An emergency hand drive has a roller chain between a worm shaft and a hand shaft 269 mm above it. This piece closes the guard all round the chain's edge, between a front plate and a back plate. The chain's outside runs at 56 mm radius round the lower shaft and 71 mm round the upper. Posts of 20 mm diameter stand on the centre line, 85 mm below the worm's axis and 150 mm above it. Measured from the front plate's inner face, the lower sprocket's hub reaches back 68.3 mm. The stand's base lies 181 mm below the worm's axis. Fingers must not get in, and hot splashes may land on it. Six a year.

A closed loop with no openings keeps out both fingers and splashes. I bend it from one strip of 3 mm S235, about 1.2 m long, and weld it to the front plate.

The strip is 70 mm wide, so the back plate clears the sprocket's hub by 1.7 mm. Round the hand shaft the outside radius is 92 mm, which leaves 18 mm for a slack chain. Round the worm it is 122 mm, which takes in the lower post, whose far side is 95 mm from the axis. That end still clears the stand's base by 59 mm.

Straight runs join the two arcs at a tangent, so there are no corners to form. The ends meet at the very bottom with a 1 mm gap, which is filled by a single weld.

The model, in FreeCAD:

```python
"""Guard band."""

import math
import FreeCAD as App
import Part
from FreeCAD import Vector

ROOT_GAP = 1
CHAIN_SPAN = 269
GUARD_TOP, GUARD_FOOT, GUARD_W, GUARD_T = 92, 122, 70, 3


def belt_outline(foot, top):
    """What a band encloses that runs round the worm's axis and the hand shaft's."""
    s = (foot - top) / CHAIN_SPAN
    c = math.sqrt(1 - s * s)
    foot_left = Vector(-foot * c, foot * s, 0)
    foot_right = Vector(foot * c, foot * s, 0)
    top_right = Vector(top * c, CHAIN_SPAN + top * s, 0)
    top_left = Vector(-top * c, CHAIN_SPAN + top * s, 0)
    return Part.Face(Part.Wire([
        Part.Arc(foot_left, Vector(0, -foot, 0), foot_right).toShape(),
        Part.LineSegment(foot_right, top_right).toShape(),
        Part.Arc(top_right, Vector(0, CHAIN_SPAN + top, 0), top_left).toShape(),
        Part.LineSegment(top_left, foot_left).toShape(),
    ]))


up = Vector(0, 0, GUARD_W)
band = belt_outline(GUARD_FOOT, GUARD_TOP).extrude(up)
band = band.cut(belt_outline(GUARD_FOOT - GUARD_T, GUARD_TOP - GUARD_T).extrude(up))
band = band.cut(
    Part.makeBox(
        ROOT_GAP, 4 * GUARD_T, GUARD_W,
        Vector(-ROOT_GAP / 2, -GUARD_FOOT - 2 * GUARD_T, 0),
    )
)

result = band
Part.show(result)
```
